- Seals the joint where a suction duct meets the top sheet of a gripper panel. There are two joints per gripper, so 800 a year.
- The duct ends in a flat steel flange, 62 by 92 mm with 10 mm corners and a 47.8 mm bore.
- The panel's sheet is flat aluminium with the same bore.
- Four M4 screws at ±20 and ±39 mm from the bore's centre clamp the joint. Their threads in the sheet are only 4.76 mm long.
- Inside is 0.3 bar of vacuum; outside, air with cardboard dust.
- The joint is opened when a panel is changed.

A vacuum of 0.3 bar needs little pressure to seal, but the flange is welded and may not be quite flat. Soft NBR sheet makes up for that and comes away cleanly when the panel is changed.

It is only 1 mm thick, squeezed to about 0.85 mm. Thicker rubber would take screw length away from the short threads in the sheet.

The outline and the 47.8 mm hole follow the flange, so no lip stands in the air's way. At the narrowest place 7.1 mm of rubber surrounds the bore. The 4.5 mm screw holes lie more than 17 mm from the bore's edge, well outside the sealing ring. The shape is cut flat from sheet and needs no mould.

The model, in FreeCAD:

```python
"""Duct gasket."""

import FreeCAD as App
import Part
from FreeCAD import Vector

CLEAR = {3: 3.4, 4: 4.5, 5: 5.5, 6: 6.6, 8: 9, 10: 11, 12: 13.5, 16: 17.5, 20: 22}


def grid_of(place, xs, ys):
    return [place + Vector(x, y, 0) for x in xs for y in ys]


def both(*sizes):
    return [side * size for size in sizes for side in (-1, 1)]


PORT_GASKET = (62, 1)
DUCT_D, DUCT_WALL, DUCT_FLANGE, DUCT_SCREWS = 50.8, 1.5, (62, 92, 4.76), (20, 39)  # the screws stand outside the 63.5 mm wide tube above the duct, so that a key reaches them
DUCT_SCREW_PLACES = grid_of(Vector(), both(DUCT_SCREWS[0]), both(DUCT_SCREWS[1]))


def port_ring(width, length, thickness, screws):
    plate = Part.makeBox(width, length, thickness, Vector(-width / 2, -length / 2, 0))
    corners = [e for e in plate.Edges if abs(e.CenterOfMass.z - thickness / 2) < 1e-6]
    plate = plate.makeFillet(10, corners)
    holes = [Part.makeCylinder(DUCT_D / 2 - DUCT_WALL, thickness)]
    holes += [Part.makeCylinder(CLEAR[4] / 2, thickness, place) for place in screws]
    return plate.cut(holes)


result = port_ring(*DUCT_FLANGE[:2], PORT_GASKET[1], DUCT_SCREW_PLACES)
Part.show(result)
```
